Riders stand on this part of a pedal, either way up. Origin at mid-platform, z toward the crank, mm.

- Bearing cups: 20.06 outside, 7 high, corner radius 3; floors at z 40 and −30, backs facing.
- Spindle: 11 diameter at z 35, tapering to 7.94 at −27; 19 collar from 53.5.
- Seal: needs a 22 recess from 49.5, open toward the crank.
- Cap: 22 flange at −55.5, 20.25 plug, 20.9 snap bead 10.2 deep. A 0.8 × 4 screwdriver must lift it.
- Reflectors, front and rear: 59 × 18.2, seated 44.6 from the axis; pegs at z ±14 pass 5 holes and open 4.1 behind the seat.

Load: 1,500 N mid-face. Faces at least 90 × 85; overall 34 thick, 125 front to back. Landing on an edge must roll it flat. Wet shoes, mud, salt. Keep it light and cheap: 300,000 yearly.

At this volume a pressure die casting in aluminium A380 gives the whole open shape in one shot. Only the bores are machined, and the outside is painted.

The section is a parallelogram. On edge, its highest line is about 10 mm off the axis, so a shoe tips it flat.

An eight-sided barrel carries the spindle, and slanted, pocketed arms reach out to four thin rails. Large windows drop mud and save mass. The faces are hollow: 24 mm thick in the middle, nearly 28 mm near the cups.

Each cup seat is 20 mm with a shoulder, behind a 20.3 mm entry, so a cup is pressed only at the end of its travel. The cored bore between them narrows from 13 mm with 1.5° of draft.

Webs 3.5 mm thick cross each side opening. They hold the reflector's pegs and prop the rails.

Seventeen cast studs on each face, 1.5 mm high, grip the shoe. A 5 × 1.2 mm notch lets the screwdriver under the cap.

The model, in build123d:

```python
"""Body. A cored bore runs between two machined seats, each behind a wider entry. The seal's recess is at the crank end, the cap's groove at the other."""

from math import radians, sqrt, tan
from build123d import *

BOSS_Z, END_Z = 54, -55.5
BOSS_D, BOSS_FOOT_Z = 27.8, 45
ROOF_Z, ROOF_ANGLE = 49.7, 14.5                 # arms at the crank end
END_X, END_ANGLE = 16, 28                       # arms at the outer end
BEVEL_X, BEVEL_Y = (8.5, 28), (11, 13.3)        # facets at the corners of the outer end
HOLLOW_Y, CREST_Y, TIP_Y = 12, 14, 13           # half the thickness
CREST_Z, CREST_R = 35, 40
SIDE_X, SIDE_Y, SIDE_R = 56.4, -8.5, 280        # the outermost edge and its sweep
SIDE_ANGLE, LAND_ANGLE = 38.5, 8
EDGE_R, RIM_R = 0.8, 0.5
DRAFT, POCKET_DRAFT = 3, 4
BARREL = [(10.1, 0), (9.8, 5.5), (4, 11.9)]     # a quarter of its section
SPINE, FLARE_Z, FLARE = 4.6, -28.5, 12
WINDOW_TOP, WINDOW_TOP_ANGLE = 38.7, 8.5
WINDOW_BOTTOM, WINDOW_BOTTOM_ANGLE = -42.5, 11.5
WINDOW_R, WINDOW_HEAD_R = 1.5, 3
WIDE_RAIL, NARROW_RAIL = (45.5, 44.3), (34, 31)     # inner edge, at the middle and at the ends
OPENING_X, OPENING_Y, OPENING_Z, OPENING_R = 27, 9.3, 33.2, 2
WEB_X, WEB_T, WEB_H, WEB_FOOT = 44.6, 3.5, 12.5, 2
PEG_Z, PEG_HOLE = 14, 5
POCKET, POCKET_R = [(15.6, -8), (43, -8), (34, 8), (15.6, 8)], 10
POCKET_FLOORS = ((38, 35.3), (-41, -35.7))      # at the inner and the outer end
STUD_D, STUD_H, STUD_DRAFT = 3.7, 1.5, 10
RAIL_STUDS = [(51, 8.5), (50.7, 25.5), (-36.7, 8.5), (-35.1, 25.5)]
END_STUDS = [(0, 44.5), (10.5, 43.5), (0, -51), (10.5, -49)]
SPINE_STUD_PITCH = 24.5
SEAT_D, SEAT_R = 20, 3                          # for the cups
INNER_SEAT_Z, OUTER_SEAT_Z = 40, -30
ENTRY_D, MOUTH_CHAMFER = 20.3, 0.3              # a cup slides freely as far as its seat
BORE_D, BORE_DRAFT = 13, 1.5
RECESS_D, RECESS_H = 22, 4.5                    # for the seal
GROOVE_D, GROOVE_W, GROOVE_LIP = 21.5, 2, 10    # for the cap's bead
PRY_W, PRY_H = 5, 1.2                           # notch beside the cap for a 0.8 x 4 screwdriver, ISO 2380
CUP_H = 7
SEAL_Z = BOSS_Z - RECESS_H
LEAD_IN = sqrt(SEAT_R**2 - (SEAT_R - (ENTRY_D - SEAT_D) / 2) ** 2)      # a radius eases each entry into its seat
WAIST_Z = (INNER_SEAT_Z + OUTER_SEAT_Z) / 2
SIDES = (Rot(0, 0, 0), Rot(0, 0, 180))          # the body looks the same after half a turn
REACH = 70                                      # beyond the body in every direction


def slope(angle):
    return tan(radians(angle))


def face_y(z):
    """Half the body's thickness at z."""
    if abs(z) > CREST_Z:
        return CREST_Y - (CREST_Y - TIP_Y) * (abs(z) - CREST_Z) / (-END_Z - CREST_Z)
    return HOLLOW_Y + (CREST_Y - HOLLOW_Y) * (z / CREST_Z) ** 2


def roof_z(x):
    return ROOF_Z - x * slope(ROOF_ANGLE)


def end_z(x):
    return END_Z + (x - END_X) * slope(END_ANGLE)


def corners(part):
    """The edges at which two faces meet at a clear angle."""
    normals = {}
    for face in part.faces():
        for edge in face.edges():
            normals.setdefault(edge, []).append(face.normal_at(edge @ 0.5))
    return [edge for edge, n in normals.items() if n[0].get_angle(n[-1]) > 22]


def tread():
    """The slab between the two hollow faces."""
    with BuildPart() as slab:
        with BuildSketch(Plane.YZ) as section:
            with BuildLine():
                hollow = ThreePointArc((CREST_Y, -CREST_Z), (HOLLOW_Y, 0), (CREST_Y, CREST_Z))
                Polyline(hollow @ 1, (face_y(REACH), REACH), (0, REACH), (0, -REACH), (face_y(REACH), -REACH), hollow @ 0)
            make_face()
            fillet(section.vertices().group_by(Axis.X)[-1], CREST_R)
            mirror(about=Plane.YZ)
        extrude(amount=REACH, both=True)
    return slab.part


def platform():
    """The solid platform, before it is cored out."""
    x, y = SIDE_X + 5, CREST_Y + 1
    with BuildPart() as flank:
        with BuildSketch():
            Polygon((SIDE_X, SIDE_Y), (SIDE_X - (y + SIDE_Y) * slope(LAND_ANGLE), -y), (REACH, -y), (REACH, y),
                    (SIDE_X - (y - SIDE_Y) * slope(SIDE_ANGLE), y), align=None)
        revolve(axis=Axis((SIDE_X - SIDE_R, 0, 0), (0, 1, 0)), revolution_arc=15)
        mirror(about=Plane.XY)
    a = Vector(BEVEL_X[0], TIP_Y, END_Z)
    inward = (Vector(END_X, BEVEL_Y[0], END_Z) - a).cross(Vector(BEVEL_X[1], BEVEL_Y[1], end_z(BEVEL_X[1])) - a)
    with BuildPart() as solid:
        with BuildSketch(Plane.XZ):
            Polygon((0, END_Z), (END_X, END_Z), (x, end_z(x)), (x, roof_z(x)), (0, ROOF_Z), align=None)
            mirror(about=Plane.YZ)
        extrude(amount=y, both=True)
        add(tread(), mode=Mode.INTERSECT)
        add([side * flank.part for side in SIDES], mode=Mode.SUBTRACT)
        for i, j in ((1, 1), (1, -1), (-1, 1), (-1, -1)):
            split(bisect_by=Plane((i * a.X, j * a.Y, a.Z), z_dir=(i * inward.X, j * inward.Y, inward.Z)))
        fillet(corners(solid.part), EDGE_R)
    return solid.part


def opening():
    """The long opening between the two rails of a side."""
    with BuildPart() as room:
        for x in (OPENING_X, REACH):
            grow = (x - WEB_X) * slope(DRAFT)
            with BuildSketch(Plane.YZ.offset(x)):
                RectangleRounded(2 * (OPENING_Y + grow), 2 * (OPENING_Z + grow), OPENING_R)
        loft()
    return room.part


def barrel():
    """The ten-sided housing of the spindle, flared at the outer end."""
    with BuildPart() as solid:
        for z, wider in ((WINDOW_TOP, 0), (FLARE_Z, 0), (FLARE_Z - FLARE, FLARE)):
            half = [(x + wider, -y) for x, y in BARREL[:0:-1]] + [(x + wider, y) for x, y in BARREL]
            with BuildSketch(Plane.XY.offset(z)) as section:
                Polygon(*half, *[(-x, -y) for x, y in half], align=None)
                rows = section.vertices().group_by(Axis.Y)
                fillet(rows[1] + rows[3], WINDOW_R)
        loft(ruled=True)
    return solid.part


def window(rail, face, depth):
    """A window from the spine out to a rail, sunk from the -y side (face -1) or from the +y side (1)."""
    top = lambda x: (x, WINDOW_TOP - x * slope(WINDOW_TOP_ANGLE))
    bottom = lambda x: (x, WINDOW_BOTTOM + x * slope(WINDOW_BOTTOM_ANGLE))
    foot = (SPINE + FLARE_Z - WINDOW_BOTTOM) / (1 + slope(WINDOW_BOTTOM_ANGLE))
    with BuildPart() as room:
        with BuildSketch(Plane.XZ.offset(-face * CREST_Y)) as outline:
            with BuildLine():
                edge = ThreePointArc(bottom(rail[1]), (rail[0], 0), top(rail[1]))
                Polyline(edge @ 1, top(SPINE), (SPINE, FLARE_Z), bottom(foot), edge @ 0)
            make_face()
            fillet(outline.vertices().sort_by(Axis.Y)[:-1], WINDOW_R)
            fillet(outline.vertices().sort_by(Axis.Y)[-1], WINDOW_HEAD_R)
        extrude(amount=depth, dir=(0, -face, 0))
        draft(room.faces().filter_by(Plane.XZ, reverse=True), Plane((0, face * CREST_Y, 0), z_dir=(0, -face, 0)), DRAFT)
        add(barrel(), mode=Mode.SUBTRACT)
    return room.part


def windows():
    """The wide window reaches in under the narrow rail; the narrow one meets it from behind."""
    return window(WIDE_RAIL, -1, CREST_Y + OPENING_Y - OPENING_R), window(NARROW_RAIL, 1, CREST_Y + 1)


def web():
    """A bridge from rail to rail, with the hole for a reflector's peg."""
    inner, y, foot, half = WEB_X - WEB_T, OPENING_Y, WEB_FOOT, WEB_H / 2
    lean, sink = y * slope(DRAFT), 0.5      # its draft, and how far its ends lie in the rails
    rail = WIDE_RAIL[0] + sink
    with BuildPart() as bridge:
        with BuildSketch() as section:
            Polygon((inner - lean, y + sink), (inner - lean - foot - sink, y + sink), (inner - lean, y - foot), (inner + lean, -y - 1),
                    (rail, 0.2 - HOLLOW_Y), (rail, -y - 0.2), (WEB_X, 1 - y), (WEB_X, y - 2 * foot), align=None)
            fillet(section.vertices().filter_by(lambda v: v.X < rail - sink and v.Y < y), foot)
        extrude(amount=WEB_H, both=True)
        with BuildSketch(Plane.YZ) as side:
            Polygon((-CREST_Y, 0), (y + 1, 0), (y + 1, half + foot + 1), (y - foot, half + lean), (-CREST_Y, half - lean), align=None)
            fillet(side.vertices().sort_by(Axis.X)[2], foot)
            mirror(about=Plane.XZ)
        extrude(amount=REACH, mode=Mode.INTERSECT)
        fillet(bridge.edges().filter_by(lambda e: e.length > y and abs(e.center().Z) > half / 2), EDGE_R)
        with BuildSketch(Plane.YZ.offset(inner - lean)):
            Circle(PEG_HOLE / 2)
        extrude(amount=WEB_T + 1, taper=-DRAFT, mode=Mode.SUBTRACT)
    return bridge.part


def pocket(floor):
    """The recess in an arm, open toward that end of the pedal. Its floor follows the window."""
    (inner, _), (outer, _) = POCKET[:2]
    with BuildPart() as room:
        with BuildSketch(Plane.XY.offset(floor[1])) as outline:
            Polygon(*POCKET, align=None)
            fillet(outline.vertices().sort_by(Axis.X)[2], POCKET_R)
            fillet(outline.vertices().sort_by(Axis.X)[:2] + outline.vertices().sort_by(Axis.X)[-1:], 1)
        extrude(amount=REACH - abs(floor[1]), dir=(0, 0, floor[1]), taper=-POCKET_DRAFT)
        split(bisect_by=Plane((inner, 0, floor[0]), z_dir=Vector(floor[0] - floor[1], 0, outer - inner) * floor[0]))
        fillet(room.faces().sort_by(lambda face: abs(face.center().Z))[0].edges(), EDGE_R)
    return room.part


def notch():
    """A screwdriver's way under the dust cap's flange, from the pocket on the +x side."""
    with BuildPart() as room:
        with BuildSketch(Plane.XY.offset(END_Z + PRY_H)):
            Rectangle(END_X, PRY_W, align=(Align.MIN, Align.CENTER))
        extrude(amount=-PRY_H, taper=-STUD_DRAFT)
        fillet(room.edges().group_by(Axis.Z)[-1].filter_by(Axis.X), RIM_R)
    return room.part


def body_outside():
    """The body without its bore."""
    with BuildPart() as boss:
        with BuildSketch(Plane.XY.offset(BOSS_FOOT_Z)):
            Circle(BOSS_D / 2)
        extrude(amount=BOSS_Z - BOSS_FOOT_Z, taper=DRAFT)
        fillet(boss.edges().sort_by(Axis.Z)[-1], EDGE_R)
        add(tread(), mode=Mode.INTERSECT)
    with BuildPart() as stud:
        with BuildSketch(Plane.XY.offset(-RIM_R)):
            Circle(STUD_D / 2 + RIM_R * slope(STUD_DRAFT))
        extrude(amount=STUD_H + RIM_R, taper=STUD_DRAFT)
        fillet(stud.edges().sort_by(Axis.Z)[-1], RIM_R)
    spots = {(x, k * z) for x, z in RAIL_STUDS for k in (1, -1)} | {(k * x, z) for x, z in END_STUDS for k in (1, -1)}
    spots |= {(0, k * SPINE_STUD_PITCH) for k in (-1, 0, 1)}
    with BuildPart() as body:
        add(platform())
        add([side * opening() for side in SIDES], mode=Mode.SUBTRACT)
        fillet(body.edges(Select.NEW), RIM_R)
        for room in windows():
            add([side * room for side in SIDES], mode=Mode.SUBTRACT)
            fillet(body.edges(Select.NEW).filter_by(lambda e: abs(e.center().Y) > HOLLOW_Y - RIM_R), RIM_R)
        add([side * pocket(floor) for side in SIDES for floor in POCKET_FLOORS], mode=Mode.SUBTRACT)
        fillet(body.edges(Select.NEW), RIM_R)
        add([side * Pos(0, 0, z) * web() for side in SIDES for z in (PEG_Z, -PEG_Z)])
        add(boss.part)
        add(notch(), mode=Mode.SUBTRACT)
        add([side * Location((x, -face_y(z), z), (90, 0, 0)) * stud.part for side in SIDES for x, z in sorted(spots)])
        fillet(body.edges(Select.NEW), RIM_R)
    return body.part


seat, entry, recess, bore = SEAT_D / 2, ENTRY_D / 2, RECESS_D / 2, BORE_D / 2
waist = bore - (INNER_SEAT_Z - WAIST_Z) * slope(BORE_DRAFT)
with BuildPart() as body:
    add(body_outside())
    with BuildSketch(Plane.XZ) as room:
        with BuildLine():
            inner = RadiusArc((seat, INNER_SEAT_Z + CUP_H), (entry, INNER_SEAT_Z + CUP_H + LEAD_IN), -SEAT_R)
            outer = RadiusArc((seat, OUTER_SEAT_Z - CUP_H), (entry, OUTER_SEAT_Z - CUP_H - LEAD_IN), SEAT_R)
            Polyline(inner @ 0, (seat, INNER_SEAT_Z), (bore, INNER_SEAT_Z), (waist, WAIST_Z), (bore, OUTER_SEAT_Z), (seat, OUTER_SEAT_Z), outer @ 0)
            Polyline(inner @ 1, (entry, SEAL_Z), (recess, SEAL_Z), (recess, BOSS_Z - MOUTH_CHAMFER), (recess + MOUTH_CHAMFER, BOSS_Z), (0, BOSS_Z),
                     (0, END_Z), (entry + MOUTH_CHAMFER, END_Z), (entry, END_Z + MOUTH_CHAMFER), outer @ 1)
        make_face()
        fillet(room.vertices().filter_by(lambda v: v.X > bore + 1 and OUTER_SEAT_Z - 1 < v.Y < INNER_SEAT_Z + 1), SEAT_R)
        with Locations((0, END_Z + GROOVE_LIP)):
            Rectangle(GROOVE_D / 2, GROOVE_W, align=Align.MIN)
    revolve(mode=Mode.SUBTRACT)

result = body.part
```
